- Ballast inside the charging dock of a robot vacuum, so that the dock stands on open floor when the robot parks against it.
- Datum: the dock's centre in plan, at the height of the seat for the ballast, 8.5 mm above the floor.
- The robot pushes rearward 70 mm above the floor: 1.0 N when parked, up to 1.5 N for a moment as it arrives.
- The dock tips about a line 19 mm behind its centre. Without ballast it weighs 0.16 kg, centred.
- Room: from 19.8 mm ahead of the datum back to two posts, 7.2 mm across, on the centre line at 26 mm to either side. Leads pass 38 mm from the middle. A circuit board hangs 37 mm up.
- Two M3 screws come up through the seat, 12 mm to either side and 11.5 mm ahead of the datum, and reach in 6 mm. The seat is two round bosses, 10.6 mm across, one about each screw.
- Parcel shock: 50 g.
- 60,000 a year.

Alone, the dock resists 0.16 x 9.81 x 19 = 30 N mm and tips at about 0.4 N. The parked robot needs 70 N mm, so the ballast must add at least 40, and 75 for the arrival.

Mass counts most at the front, where its lever to the tipping line is longest. A steel bar of 30 x 15 mm, standing on edge and sawn to 74 mm, fills the strip between front wall and posts. It weighs 0.26 kg with its middle 11.5 mm ahead of centre, so it adds 0.260 x 9.81 x 30.5 = about 78 N mm.

The dock then holds to 1.54 N. That is half as much again as the parked push, and just enough for the moment of arrival: 30 + 78 = 108 N mm stand against 105. A bar of 70 mm would add only 74 N mm and leave the dock 1 N mm short. At 74 mm the bar's ends stay 1 mm clear of the leads. The bar is cold-drawn, so at most 2 % light, which costs under 2 N mm; hot-rolled bar may be 5 % light, and would miss.

Two M3 holes, threaded 8 mm deep and drilled 10, take the screws. At 50 g the bar pulls with 128 N; along the screws each carries 64 N. A blow from front or rear is worse: the bar's middle stands 15 mm above seats that reach only 5.3 mm from the screws, so each is pulled with 128 x 15 / 5.3 / 2 = about 180 N. An M3 screw in steel bears over 1000 N. The bar is zinc-plated against damp.

CAD program (OpenSCAD, mm):

```openscad
// Dock weight. A length of flat bar.

$fn = 96;
eps = 0.01;

SIDES = [1, -1];  // left, right
WEIGHT_THREAD = 3;
WEIGHT_TAP = [2.5, 8, 10];  // drill, thread, deep
DOCK_WEIGHT_L = 74;  // at 70 the dock would tip as the robot arrives; leads pass 38 from the middle
DOCK_WEIGHT_W = 15;
DOCK_WEIGHT_H = 30;
DOCK_WEIGHT_Y = -11.5;

// A blind tapped hole that goes up from z = 0.
module tapped(d, tap) {
    drill = tap[0];
    thread = tap[1];
    deep = tap[2];
    rotate_extrude()
        polygon([
            [0, -eps],
            [d / 2, -eps],
            [d / 2, thread],
            [drill / 2, thread],
            [drill / 2, deep],
            [0, deep + drill / 2 / tan(59)]
        ]);
}

DOCK_WEIGHT_SCREWS = [for (s = SIDES) [s * 12, DOCK_WEIGHT_Y]];

difference() {
    translate([-DOCK_WEIGHT_L / 2, DOCK_WEIGHT_Y - DOCK_WEIGHT_W / 2, 0])
        cube([DOCK_WEIGHT_L, DOCK_WEIGHT_W, DOCK_WEIGHT_H]);
    for (p = DOCK_WEIGHT_SCREWS)
        translate(p)
            tapped(WEIGHT_THREAD, WEIGHT_TAP);
}
```
